Small lock nut wanted, 3,000 a year. It fixes a setting screw, M12x1, against the end of the sleeve that the screw runs in. The sleeve's end is a flat ring from 12 mm to 14.7 mm across, and behind it the sleeve has a hexagon 15 mm across flats for holding it.

From that flat end the screw stands out 6.5 mm as set, and its key socket has to stay within reach. A damper pushes the screw outward with up to 1.54 kN, through the sleeve's own thread, which is 15 mm long. Vibration and coolant splash are normal. Users loosen the nut on site.

The damper presses the screw outward, the same way as the nut pulls it. That force therefore goes into the sleeve's long thread, and the nut only has to lock. A thin one is enough: 4 mm, or four turns of M12x1. It leaves 2.5 mm of the screw standing out, so the key finds its socket.

The hexagon is 15 mm across flats, the same as the sleeve's, so the user needs one wrench size for holding and locking. It also covers the whole flat end of the sleeve. Both faces are chamfered alike, and the nut can go on either way round.

Free-cutting steel suits so light a duty. The nut is turned and tapped, its hexagon is milled, and it is blackened.

CAD program (CadQuery, mm):

```python
"""Stroke nut. Thin lock nut of a stroke screw."""

import math
import cadquery as cq

BREAK = 0.3  # broken edge, least lead-in
SMALL_AF = 15
STROKE_M = 12
SMALL_NUT_L = 4


def corner_d(af):
    """Turned size of a hexagon: its corners are just topped."""
    return round(1.13 * af, 1)


def crown(af):
    """Height of the 30 degree chamfer on a hexagon."""
    return (corner_d(af) - af + BREAK) / 2 * math.tan(math.radians(30))


corner, land = corner_d(SMALL_AF) / 2, (SMALL_AF - BREAK) / 2
hexagon = cq.Workplane("XY").polygon(6, SMALL_AF / math.cos(math.radians(30))).extrude(SMALL_NUT_L)
nut = (
    cq.Workplane("XZ")
    .polyline([
        (STROKE_M / 2, 0), (land, 0), (corner, crown(SMALL_AF)), (corner, SMALL_NUT_L - crown(SMALL_AF)),
        (land, SMALL_NUT_L), (STROKE_M / 2, SMALL_NUT_L)])
    .close()
    .revolve(360, (0, 0), (0, 1))
    .intersect(hexagon)
)

result = nut
```
